Film tension in a pallet wrapping robot comes from a braked, rubber-covered roller. This part is the roller's core.

Requirements, in mm from its lower end:
- A rubber sleeve, 63.5 inside and 76.2 outside, is bonded on over its full length.
- Film 500 wide runs on it and may wander by 8 up or down.
- Between the two bearings there are 528.
- A steel end with a journal is pressed into each end. Each has a plug 59.55 in diameter and 16 long, which must stop against a shoulder.
- The journals must run true to the outside.
- The brake puts up to 7 N m through one end, and the film presses with up to 350 N.
- 600 pieces are made yearly, for indoor use.

A drawn S235 tube, 63.5 mm outside with a 3 mm wall, has the sleeve's size as it comes, so only the ends need machining. It is 520 mm long: the film's width and 10 mm at each end. Under the film's 350 N it bends by little more than 0.01 mm.

Each end is faced and bored to 59.5 mm, 16 mm deep. The step down to the 57.5 mm bore is the shoulder. Boring true to the outside keeps the journals in line with the rubber. A short lead-in helps the plugs to start.

The plugs are 0.05 mm larger than their seats. That stretches the remaining 2 mm wall by 0.05/59.5, at most 176 MPa and below yield. The grip is many times what 7 N m asks, so no pin or weld is needed. The tube is zinc plated with its seats masked.

The model, in build123d:

```python
"""Brake roller tube."""

from build123d import *

ROLL_Z = 57
FILM_H = 500
ROLLER_TUBE_D = 63.5
ROLLER_WALL = 3
ROLLER_Z, ROLLER_TOP = ROLL_Z - 10, ROLL_Z + FILM_H + 10


def outline(corners, radius=0):
    """A polygon, with its corners rounded."""
    with BuildSketch(mode=Mode.PRIVATE) as sketch:
        with BuildLine():
            FilletPolyline(*corners, radius=radius, close=True) if radius else Polyline(*corners, close=True)
        make_face()
    return sketch.sketch if sketch.sketch.faces()[0].normal_at().Z > 0 else Sketch([-sketch.sketch.faces()[0]])


def steps(sections, edge=0.5):
    """The outside of a turned piece as (diameter, z) points, from sections (diameter, from, to), with its outer corners chamfered."""
    points = []
    for k, (d, z0, z1) in enumerate(sections):
        before = sections[k - 1][0] if k else 0
        after = sections[k + 1][0] if k + 1 < len(sections) else 0
        points += [(d - 2 * edge, z0), (d, z0 + edge)] if d - before > 3 * edge else [(d, z0)]
        points += [(d, z1 - edge), (d - 2 * edge, z1)] if d - after > 3 * edge else [(d, z1)]
    return points


def turned(outside, inside=()):
    """Revolves the section between two rising lists of (diameter, z) points about z."""
    inside = list(inside)
    if not inside or inside[0][1] > outside[0][1]:
        inside.insert(0, (0, outside[0][1]))
    if inside[-1][1] < outside[-1][1]:
        inside.append((0, outside[-1][1]))
    with BuildPart() as piece:
        with BuildSketch(Plane.XZ):
            add(outline([(d / 2, z) for d, z in [*outside, *inside[::-1]]]))
        revolve(axis=Axis.Z)
    return piece.part


END_SEAT = 16
END_SEAT_D = 59.5
ROLLER_TUBE_LENGTH = ROLLER_TOP - ROLLER_Z
ROLLER_BORE = ROLLER_TUBE_D - 2 * ROLLER_WALL

seat = [(END_SEAT_D + 1, 0), (END_SEAT_D, 0.5), (END_SEAT_D, END_SEAT), (ROLLER_BORE, END_SEAT)]

result = turned(steps([(ROLLER_TUBE_D, 0, ROLLER_TUBE_LENGTH)]), [*seat, *[(d, ROLLER_TUBE_LENGTH - z) for d, z in seat[::-1]]])
```
